A hand-cranked spindle moves a plate that racks a circuit breaker. This part locks the spindle in connected, test and disconnected until a button is pressed. In mm: x from the cradle's middle, y rearward from the breaker's face, z up from the shelf.

- Pivot: Ø8 bush at x 122, y 62, on a floor at z 3.
- Plate: z 3 to 6, edge at x 108. In each position a notch, 3.4 wide, 7 deep, leaning 13°, stands at y 128.
- Spindle wheel: Ø37 about x 0, z 22, from y 59 to 64; its bottom notch is 9.5 wide, 4.5 deep.
- Button rod: Ø6 at x 97.5, z 22, y 49; its 2.5 push must free plate and wheel.
- Return spring anchored at x 142, y 92.
- Padlocked, a Ø2 pin at x 30, y 67 blocks the part, but may yield 1.8.
- Crank: 150 N at 64 radius.
- 2,000 a year.

One short push has to free two things far apart, so this is a bell crank. It is laser cut from 3 mm S355, as thick as the plate whose notches it enters, with one tab bent up for the button rod.

The rod acts 24.5 mm from the pivot. Its 2.5 mm become 2.5 x 122/24.5 = 12.4 mm at the finger, which reaches 10 mm in from the wheel's rear face, and 2.5 x 66/24.5 = 6.7 mm at the tooth, which reaches 6.2 mm into the plate. The tooth leans 13°, close to the direction in which it swings out.

The finger is 8 mm wide. A locked crank presses it with 150 x 64/17.25 = 560 N, but this force points along the arm almost straight at the pivot, so it can't throw the latch open.

If the padlock's pin yields 1.8 mm, the finger moves only 1.8 x 122/92 = 2.4 mm and stays in the wheel.

CAD program (build123d, mm):

```python
"""Position latch."""

import math
from functools import cache
from build123d import *

SIDES = (-1, 1)
ORIGIN = (0, 0)
BASE_T = 3
BASE_FRONT = 38
PANEL_Z = 22
RELEASE_X = 97.5
THRUST_T = 2
YOKE_T = 8
YOKE_Y = (BASE_FRONT + BASE_T, BASE_FRONT + BASE_T + YOKE_T)
COLLAR_FRONT = -5
LOCK_WHEEL_Y = (3, 8)
COLLAR_Y = YOKE_Y[1] + THRUST_T + 0.1 - COLLAR_FRONT
PLATE_TOP = BASE_T + 3
RELEASE_TAB_Y = 49
POSITION_PIVOT, POSITION_TOOTH_Y, PLATE_EDGE_X = (122, 62), 128, 108
POSITION_TOOTH, POSITION_TOOTH_LEAN, POSITION_FINGER = 6.2, 13, 10  # deeper than a padlock's slack lets them lift
POSITION_SPRING = [(142, 62), (142, 92)]


def polar(about, radius, angle):
    return about[0] + radius * math.cos(math.radians(angle)), about[1] + radius * math.sin(math.radians(angle))


def bearing(start, end):
    return math.degrees(math.atan2(end[1] - start[1], end[0] - start[0]))


def carried(pivot, point, angle=0):
    """Where a lever's point lies when the lever sits on pivot, turned by angle."""
    return polar(pivot, math.hypot(*point), bearing(ORIGIN, point) + angle)


def outline(*corners):
    """A polygon of corners (u, v), or (u, v, radius) where they are rounded."""
    if sum(a[0] * b[1] - b[0] * a[1] for a, b in zip(corners, corners[1:] + corners[:1])) < 0:
        corners = corners[::-1]
    runs = []
    for before, corner, after in zip(corners[-1:] + corners[:-1], corners, corners[1:] + corners[:1]):
        tip, radius = Vector(corner[:2]), corner[2] if len(corner) > 2 else 0
        if radius:
            a, b = (Vector(before[:2]) - tip).normalized(), (Vector(after[:2]) - tip).normalized()
            half = math.acos(a.dot(b)) / 2
            leg = radius / math.tan(half)
            runs.append((tip + a * leg, tip + (a + b).normalized() * (radius / math.sin(half) - radius), tip + b * leg))
        else:
            runs.append((tip,))
    with BuildSketch(mode=Mode.PRIVATE) as sketch:
        with BuildLine():
            for run, following in zip(runs, runs[1:] + runs[:1]):
                if len(run) == 3:
                    ThreePointArc(*run)
                if (following[0] - run[-1]).length > 1e-6:
                    Line(run[-1], following[0])
        make_face()
    return sketch.sketch


def discs(diameter, places=(ORIGIN,)):
    with BuildSketch(mode=Mode.PRIVATE) as sketch:
        with Locations(*places):
            Circle(diameter / 2)
    return sketch.sketch


def folded(thickness, radius, *path):
    """The section of a sheet whose middle follows path, bent with that inner radius."""
    left, right = [], []
    for i, point in enumerate(path):
        into = bearing(path[i - 1], point) if i else bearing(point, path[1])
        out = bearing(point, path[i + 1]) if i + 1 < len(path) else into
        turn = (out - into + 180) % 360 - 180
        reach = thickness / 2 / math.cos(math.radians(turn / 2))
        radii = (radius, radius + thickness) if turn > 0 else (radius + thickness, radius) if turn < 0 else (0, 0)
        left.append((*polar(point, reach, into + turn / 2 + 90), radii[0]))
        right.append((*polar(point, reach, into + turn / 2 - 90), radii[1]))
    return outline(*right, *left[::-1])


def pad(axis, start, end, sketch, draft=0, mode=Mode.ADD):
    """Extrudes the sketch from start to end along the axis; with draft it narrows on the way."""
    plane, sign = {"x": (Plane.YZ, 1), "y": (Plane.XZ, -1), "z": (Plane.XY, 1)}[axis]
    faces = [face if face.normal_at().Z > 0 else -face for face in sketch.faces()]
    prism = extrude(faces, abs(end - start), taper=draft, mode=Mode.PRIVATE)
    if (end - start) * sign < 0:
        prism = prism.mirror(Plane.XY)
    add(prism.moved(plane.offset(start * sign).location), mode=mode)


def pocket(axis, start, end, sketch, draft=0):
    pad(axis, start, end, sketch, draft, Mode.SUBTRACT)


def bore(axis, start, end, diameter, places=(ORIGIN,), draft=0):
    pocket(axis, start, end, discs(diameter, places), draft)


@cache
def make_position_latch():
    """A bell crank. Where its tooth finds a notch of the travelling plate, its finger drops into the spindle's wheel; the release button pushes its tab."""
    (x, y), tooth, edge, wheel, tab = POSITION_PIVOT, POSITION_TOOTH_Y, PLATE_EDGE_X, COLLAR_Y + LOCK_WHEEL_Y[1], RELEASE_TAB_Y + 1.5
    finger = [(14, wheel + 13, 4), (-4, wheel + 13, 4), *[(s * 4, wheel - POSITION_FINGER, 0.8) for s in SIDES], (4, wheel + 1, 0.8), (12, wheel + 1, 2), (20, y - 7, 3)]
    prong = [carried((edge, tooth), corner, POSITION_TOOTH_LEAN) for corner in ((0.5, 1.3), (-POSITION_TOOTH, 0.9), (-POSITION_TOOTH - 0.2, -1.4), (0, -1.4))]
    with BuildPart() as piece:
        pad("z", BASE_T, PLATE_TOP, outline(
            *finger, (80, y - 5), (x - 12, y - 5), (x - 8, y - 9, 2), (x + 8, y - 9, 2), (x + 12, y - 5), (148, y - 5, 3), (148, y + 5, 3), (x + 6, y + 7, 4),
            (edge + 11, y + 26, 4), (edge + 9, tooth + 5, 2), (edge, tooth + 5), *prong,
            (edge, tooth - 5), (edge + 2, tooth - 8), (edge + 2, y + 6, 4), (40, y + 4), (27, y + 4, 3)))
        pad("x", RELEASE_X - 7, RELEASE_X + 7, folded(3, 3, (tab, PANEL_Z + 6), (tab, BASE_T + 1.5), (y, BASE_T + 1.5)))
        bore("z", BASE_T, PLATE_TOP, 8.2, [POSITION_PIVOT])
        bore("z", BASE_T, PLATE_TOP, 4, POSITION_SPRING[:1])
    return piece.part


result = make_position_latch()
```
